Three lamp heads hang from a solar panel by this one link, outdoors, and are aimed by hand. Datum is the level axis on which the heads nod, 18° up and 72° down. Their lug brings a cone, 18 mm across and 2 mm high at 30° to the axis, and a 9 mm axle that ends 16 mm from the cone's large face; a spring 13.1 mm across and 7.5 long pulls there with 127 N on a 16 mm washer. Flats on the lug, 9.5 mm from the axis, meet the link at both ends of the nod. The panel's socket opens 29 mm above the axis, centred 4 mm from the cone's large face toward the axle's end: a 15° taper from 18.4 mm, then a 12 mm bore to 12 mm depth, sealed by a 9.5 x 1.5 O-ring. Behind it a 0.5 mm spring fork can grip. Gaps in its skirt let 5 mm dogs turn 45° each way. Two 1.1 mm wires pass through. A 35 N knock on a head's tip gives up to 5.3 Nm. Yearly need: 200,000.

The wires decide the form: a hollow link with an open chamber round the axle, where they can loop as the heads nod. It is moulded in ASA with one slide for the wires' bore, and parted through the spigot's axis.

The stem is 13 mm thick with a bore of at most 5 mm, so 5,300 Nmm / 211 mm³ = 25 MPa. The notch where it meets the barrel is worse, so haunches lead one into the other. I estimate 40 MPa there, close to ASA's yield of about 43, and it must be tested.

The barrel's rim stands back 0.3 mm so that only the cone rubs, which brakes harder than a flat. The upper taper works the same way and has 0.6 mm to wear in. A groove takes the fork, and two dogs end the swivel. A shoulder turned by 18° ends the nod.

CAD program (CadQuery, mm):

```python
"""Neck. Carries all three heads, so it brakes harder: on the lug's cone, and on its own taper.
The nod's axis lies along z here, with the large face of the lug's cone on z = 0; the spigot points to -x, which is up in use."""

import math
import cadquery as cq

WALL = 2
DRAFT = 1
SEAT_DRAFT = 0.6  # where a spigot, spring or stop bears
PLAY = 0.2
LIP = 1
BARREL_R, BARREL_H = 9.5, 12
RIM = 1.5
CONE_H = 2
NOSE_D = 16.5
RELIEF = 0.3  # a face that must not bear stands back so far
CHAMBER_H = 6.5
FLOOR_T = 2
MAIN_AXLE_D = 9  # carries all three heads
AXLE_PLAY = 0.8
WIRE_R = 5.8  # the wires' passage starts so far from the nod's axis
NOD_BARREL_R, NOD_CONE_ANGLE = 10.5, 30
SPRING_D = 13.1
SPRING_H = 7.5
SPRING_PLAY = 0.5  # in its pocket, where the coils swell as they are pressed
PRISE = 0.4
SPRING_AT = CHAMBER_H + FLOOR_T
AXLE_L = SPRING_AT + SPRING_H
SHOULDER_W, SHOULDER_T, SHOULDER_H, SHOULDER_CORE = 16, 5.4, 5, (2.4, 7)  # ends the nod
NOD_UP = 18
STEM_D, STEM_DROP = 13, 4
BORE_D = 5
THROAT_D = 3.8
SOCKET_D = 12
SOCKET_L = 12
KEY_W = 5
NECK_REACH, TAPER_R, TAPER_L, TAPER_ANGLE, TAPER_SINK = 29, 9.2, 3.5, 15, 0.6  # the neck bears on a taper, which has room to wear in
NECK_SOCKET_R, DOG_H = 11.5, 4  # two dogs end the swivel
SEAL_AT, SEAL_W, SEAL_ROOT_D = 9.2, 2, 9.6  # for an O-ring 9.5 x 1.5
GROOVE_D, FORK_GROOVE_W, SPIGOT_END = 8.6, 1.2, 3
FORK_T = 0.5
FORK_RISE = 0.4
FORK_AT = SOCKET_L + FORK_RISE + FORK_T
SPIGOT_L = FORK_AT + SPIGOT_END


def level(z):
    return cq.Workplane("XY", origin=(0, 0, z))


def tan(angle):
    return math.tan(math.radians(angle))


def polar(radius, angle):
    return radius * math.cos(math.radians(angle)), radius * math.sin(math.radians(angle))


def barrel_room():
    """The seat of a lug's cone, an open chamber for the wires, and the spring's pocket under its floor."""
    mouth, deep, hole, pocket = NOD_BARREL_R - RIM, CONE_H + RELIEF, (MAIN_AXLE_D + AXLE_PLAY) / 2, (SPRING_D + SPRING_PLAY) / 2
    wall = mouth - deep * tan(NOD_CONE_ANGLE)
    return (
        cq.Workplane("XZ")
        .polyline([(0, 0), (mouth, 0), (wall, -deep), (wall - PLAY / 2, -CHAMBER_H), (hole, -CHAMBER_H), (hole, -SPRING_AT),
                   (pocket, -SPRING_AT), (pocket + SPRING_H * tan(SEAT_DRAFT), -AXLE_L), (0, -AXLE_L)])
        .close()
        .revolve(360, (0, 0, 0), (0, 1, 0))
    )


def wire_passage():
    """Runs straight from the barrel's open chamber to the end of the spigot."""
    throat, end = BARREL_R + WALL, NECK_REACH + SPIGOT_L
    return (
        level(-STEM_DROP)
        .polyline([(-WIRE_R, 0), (-WIRE_R, THROAT_D / 2 - PLAY / 2), (-BARREL_R, THROAT_D / 2),
                   (-throat, BORE_D / 2 - (end - throat) * tan(SEAT_DRAFT)), (-end, BORE_D / 2), (-end, 0)])
        .close()
        .revolve(360, (0, 0, 0), (1, 0, 0))
    )


def turned(tool):
    """Leans a tool of the shoulder with the nod."""
    return tool.rotate((0, 0, 0), (0, 0, 1), -NOD_UP)


def stem_profile(points):
    """Revolves an outline about the stem's axis, from the neck's seat."""
    return (
        cq.Workplane("XY", origin=(-NECK_REACH, 0, -STEM_DROP))
        .polyline(points)
        .close()
        .revolve(360, (0, 0, 0), (1, 0, 0))
    )


# stem, taper and spigot
shaft = SOCKET_D / 2 - PLAY / 2
collar = [(TAPER_SINK + PLAY, STEM_D / 2), (TAPER_SINK, TAPER_R), (0, TAPER_R), (-TAPER_L, TAPER_R - TAPER_L * tan(TAPER_ANGLE)), (-TAPER_L - PLAY, SOCKET_D / 2)]
part = stem_profile([
    (NECK_REACH, 0), (NECK_REACH, STEM_D / 2), *collar, (-SOCKET_L, shaft),
    (-SPIGOT_L + LIP / 2, shaft), (-SPIGOT_L, shaft - LIP / 2), (-SPIGOT_L, 0),
])
for start, width, root in ((SEAL_AT - SEAL_W / 2, SEAL_W, SEAL_ROOT_D), (FORK_AT - FORK_GROOVE_W, FORK_GROOVE_W, GROOVE_D)):
    flare, rim = (SOCKET_D - root) / 2 * tan(2 * DRAFT), SOCKET_D / 2
    part = part.cut(stem_profile([(-start, root / 2), (flare - start, rim), (-start - width - flare, rim), (-start - width, root / 2)]))
part = part.cut(turned(
    cq.Workplane("XY")
    .box(2 * STEM_D, 2 * STEM_D, STEM_D, centered=(False, True, False))
    .translate((-BARREL_R - PLAY, 0, -RELIEF))
))

# shoulder
part = part.union(turned(
    level(-STEM_DROP)
    .moveTo(-BARREL_R - PLAY / 2 - SHOULDER_T / 2, 0)
    .rect(SHOULDER_T, SHOULDER_W)
    .extrude(STEM_DROP + SHOULDER_H, taper=SEAT_DRAFT)
))
part = part.cut(turned(
    level(SHOULDER_H)
    .moveTo(-BARREL_R - WALL - SHOULDER_CORE[0] / 2, 0)
    .rect(*SHOULDER_CORE)
    .extrude(LIP - SHOULDER_H, taper=DRAFT)
))

# barrel and nose
for height in (STEM_DROP - RELIEF, STEM_DROP - BARREL_H):
    part = part.union(level(-STEM_DROP).circle(NOD_BARREL_R).extrude(height, taper=SEAT_DRAFT))
part = part.faces("<Z").edges().fillet(LIP)
part = part.union(level(-BARREL_H).circle(NOSE_D / 2).extrude(BARREL_H + PRISE - AXLE_L, taper=DRAFT))

# dogs
part = part.union(
    level(-STEM_DROP)
    .moveTo(TAPER_SINK - NECK_REACH + DOG_H / 2, 0)
    .rect(DOG_H, 2 * NECK_SOCKET_R)
    .extrude(KEY_W / 2, both=True, taper=SEAT_DRAFT)
)

# haunches lead the barrel into the stem, and clear the back of the middle head at the upper stop
x, y = polar(NOD_BARREL_R - PLAY / 4, 90 + NOD_UP)
part = part.union(
    level(-STEM_DROP)
    .polyline([(x, y), (x - y / tan(NOD_UP), 0), (x, -y)])
    .close()
    .extrude(STEM_DROP - RELIEF, both=True, taper=SEAT_DRAFT)
)

result = part.cut(barrel_room()).cut(wire_passage())
```
